The lift's ball screw hangs from two bearings sunk in the mast's top beam. I need the part that keeps their outer rings down.

Datum is the screw's axis at the beam's top face. The rings are 28 mm in diameter and stand 0.2 mm proud. A hexagon nut, 19 mm across flats, turns with the screw on the inner ring and must stay free. The beam has M4 tapped holes 21 mm from the axis, one in front and one behind.

In normal use the weight presses the bearings into their seat. When the lift drives down against its buffer or an obstacle, the screw pushes up, with 700 N at rated torque and 2,000 N at the motor's peak. It sits dry under a cover. Quantity: 100 a year.

The nut is 21.9 mm across its corners. A 24 mm hole clears it by 1 mm all round and still overlaps the outer ring by 2 mm. Around that hole I put a plate 34 × 54 mm with 10 mm corners and two 4.5 mm screw holes. It is laser-cut from 3 mm S235 sheet and zinc-plated. The rings stand proud, so the screws get a light torque; drawn down to the beam, the plate would yield.

The weak section is beside the hole, where two legs of 5 × 3 mm remain. If the ring bears nearest the screws, 13 mm from the axis, 700 N bends them with 350 × 8 = 2.8 N m. Over 15 mm³ that is 187 MPa, below yield.

At 2,000 N it would be 533 MPa, so that case is missed. Either the controller limits downward force to the rated value, or the sheet goes to 5 mm and the peak falls to about 190 MPa.

The part in CadQuery (millimetres):

```python
"""Bearing retainer. z = 0 is its underside, which lies on the rings, 0.2 mm above the beam's top face."""

import cadquery as cq

CLEAR = {2: 2.4, 2.5: 2.9, 2.9: 3.4, 3: 3.4, 4: 4.5, 5: 5.5, 6: 6.6, 10: 11}
RETAINER_SCREW = 21

result = (
    cq.Workplane("XY")
    .rect(34, 2 * RETAINER_SCREW + 12)
    .extrude(3)
    .edges("|Z")
    .fillet(10)
    .faces(">Z")
    .workplane(origin=(0, 0, 3))
    .hole(24)
    .pushPoints([(0, RETAINER_SCREW), (0, -RETAINER_SCREW)])
    .hole(CLEAR[4])
)
```
